Wind 1,850 turns of 0.19 mm enamelled wire on this piece and it becomes the coil of a small gas valve. It slips over a steel sleeve and pole, 8.5 mm across at most, and stands on a flat steel washer, which is the datum. A steel can surrounds it with a 21.6 mm bore and a roof 23.5 mm above the washer. A two-core cable enters through that roof, 8.6 mm from the axis, and its cores must reach the winding. The coil gives off 1.5 W in air of up to 70 °C and never touches the gas. It must insulate the wire from all the steel around it. The need is 4,000 a year.

An insulating spool with thin, even walls at this volume is a moulding job, and glass-filled PBT stands the coil's warmth. The tool is small: the core pin draws along the axis and slides form the winding space.

The space is 19 mm long, from a 10.7 mm core to a coil 20.4 mm across: 19 × 4.85 = 92 mm². The copper takes 1,850 × 0.0284 = 52.5 mm², a fill of 57%, which leaves room for enamel and uneven turns.

The bore tapers from 9.2 to 8.75 mm for draft and still clears the pole by 0.125 mm per side. The core wall is 0.75 to 0.95 mm and the cheeks 1.1 mm at the core, with sloping inner faces so that the slides release.

An 8 mm wide slot in the upper cheek lets the cores down to the winding. Above it a 2 mm neck keeps the cheek off the roof, where the cores turn. Overall height is 23.2 mm, which leaves 0.3 mm of play.

The part in CadQuery (millimetres):

```python
"""Bobbin."""

import cadquery as cq

BOBBIN_D, BOBBIN_CORE, BOBBIN_BORES, BOBBIN_H, CHEEK, LEAD_SLOT = 20.6, 10.7, (9.2, 8.75), 23.2, 1.1, 8
COIL_H = 19


def turned(points):
    """Revolves a contour of (diameter, z), closed along the axis."""
    contour = [(0, points[0][1]), *[(d / 2, z) for d, z in points], (0, points[-1][1])]
    return cq.Workplane("XZ").polyline(contour).close().revolve(360, (0, 0), (0, 1))


top = CHEEK + COIL_H
bobbin = turned([(BOBBIN_D, 0), (BOBBIN_D, CHEEK - 0.2), (BOBBIN_CORE, CHEEK), (BOBBIN_CORE, top), (BOBBIN_D, top + 0.2),
                 (BOBBIN_D, top + CHEEK), (BOBBIN_CORE, top + CHEEK), (BOBBIN_CORE - 0.1, BOBBIN_H)])
bobbin = bobbin.cut(turned([(BOBBIN_BORES[0], 0), (BOBBIN_BORES[1], BOBBIN_H)]))

# way out for the leads
lead_slot = (
    cq.Workplane("XY", origin=(0, -BOBBIN_D / 2, top))
    .rect(LEAD_SLOT, LEAD_SLOT)
    .extrude(CHEEK)
    .edges("|Z")
    .fillet(2)
)

result = bobbin.cut(lead_slot)
```
